Four leads, one 12 mm and three 5 mm thick, come level from a wheel motor and turn upward beside the spinning tyre of a steered wheel; this piece guards them from tyre and steel edges. With x measured from the steering axis toward the motor and heights from the steering gear's underside, they cross a carrier plate at x 45 to 65 through a notch 46 mm wide, its floor at −34 with R8 corners. They then rise through a round-ended slot in the gear, 46 mm wide, from x −23 to 67; the gear is 20 mm thick, but recessed from above to 18 mm round the slot. Side by side they reach 18.5 mm to one side of the centre and 13.5 mm to the other. The tyre ends at x 35 and height −8. A fixed bearing face lies at 26, and the motor's flange behind the carrier tops out at −37. The gear is lowered on last. Indoors, 50 a year.

The passage turns from a notch into a slot at right angles, with a slope between them. Sintered PA12 makes that in one piece without a mould.

Walls of 2.5 mm with 0.3 mm of play line the notch and the motor end of the slot, and leave a way 40.4 mm wide for the 32 mm row of leads. A collar rises 20 mm, through the gear's 18 mm and 2 mm beyond, which leaves 6 mm to the bearing face.

On the wheel side a 45° ramp starts at x 41, 6 mm outside the tyre, and climbs over its shoulder to x 9 at the collar's top. The ramp alone does not keep a slack lead off the tread: from there to x −23 the slot would stay open, 32 mm long, straight above the tyre. So a level plate 2.5 mm thick runs on at heights 17.5 to 20, from the ramp's top to x −22.7, filling the slot's outline but for 0.3 mm of play.

No screws are needed. A flange behind the carrier, 5 mm wider on each side, keeps the liner from moving toward the tyre, and the gear comes down over the collar and shuts it in.

CAD program (build123d, mm):

```python
"""Lead liner. It lies in the carrier's notch with its flange behind the carrier, and the gear comes down over its collar. Its ramp, and the level plate beyond that, shield the leads from the tyre.

x runs from the steering axis toward the motor; z is up from the floor, and the gear's underside lies at z 218."""

from build123d import *

GEAR_Z = 218
GEAR = 20
WAY = (90, 46)
NOTCH_Z, NOTCH_R, LINER, LINER_PLAY, LINER_RAMP = 184, 8, 2.5, 0.3, (41, 206)  # the carrier's notch; the liner's wall, and the foot of its 45 degree ramp over the tyre
CARRIER_X = 45
CARRIER = 20
HOUSING_X = CARRIER_X + CARRIER
X = Vector(1, 0, 0)
Z = Vector(0, 0, 1)
CUT = Mode.SUBTRACT


def span(x0, y0, x1, y1, r=0, mode=Mode.ADD):
    """A rectangle from corner to corner, in the open sketch."""
    with Locations(((x0 + x1) / 2, (y0 + y1) / 2)):
        if r:
            RectangleRounded(abs(x1 - x0), abs(y1 - y0), r, mode=mode)
        else:
            Rectangle(abs(x1 - x0), abs(y1 - y0), mode=mode)


def outline(*corners):
    """A face through corners (x, y), or (x, y, radius) where the corner is rounded."""
    with BuildSketch() as sketch:
        points = [c[:2] for c in corners]
        turn = sum(a[0] * b[1] - a[1] * b[0] for a, b in zip(points, points[1:] + points[:1]))
        Polygon(*(points if turn > 0 else points[::-1]), align=None)
        for c in corners:
            if len(c) > 2:
                fillet(sketch.vertices().sort_by_distance((*c[:2], 0))[0], c[2])
    return sketch.sketch


def gear_way(inset=0):
    """The cables' way through the steering gear."""
    with BuildSketch() as way:
        with Locations(((WAY[0] - WAY[1]) / 2, 0)):
            SlotOverall(*[size - 2 * inset for size in WAY])
    return way.sketch


(x, z), mouth, top = LINER_RAMP, HOUSING_X + 7, GEAR_Z + GEAR
with BuildPart() as body:
    with BuildSketch(Plane.YZ.offset(x - top + z)):
        half, low, r = WAY[1] / 2 - LINER_PLAY, NOTCH_Z + LINER_PLAY, NOTCH_R - LINER_PLAY
        add(outline((-half, low, r), (half, low, r), (half, GEAR_Z), (-half, GEAR_Z)))
    extrude(amount=mouth - x + top - z)
    with BuildSketch(Plane.YZ.offset(HOUSING_X + LINER_PLAY)):
        span(-half - 2 * LINER, low, half + 2 * LINER, GEAR_Z, LINER)
    extrude(amount=LINER)
    extrude(Pos(0, 0, GEAR_Z) * gear_way(LINER_PLAY), GEAR)
    slot_end = -WAY[1] / 2  # a level plate shuts the gear's slot from the ramp's top to here
    extrude(Plane.XZ * outline((x, NOTCH_Z), (mouth, NOTCH_Z), (mouth, top), (slot_end, top), (slot_end, top - LINER), (x - top + z + LINER, top - LINER), (x, z)), WAY[1], both=True, mode=Mode.INTERSECT)
with BuildPart() as way:
    with BuildSketch(Plane.YZ):
        half, low, r = half - LINER, low + LINER, r - LINER
        add(outline((-half, low, r), (half, low, r), (half, GEAR_Z - LINER), (-half, GEAR_Z - LINER)))
    extrude(amount=mouth)
    extrude(Pos(0, 0, GEAR_Z - LINER) * gear_way(LINER_PLAY + LINER), GEAR + LINER)
    split(bisect_by=Plane((x, 0, z), z_dir=X + Z).offset(LINER))
with BuildPart() as liner:
    add(body.part)
    add(way.part, mode=CUT)

result = liner.part
```
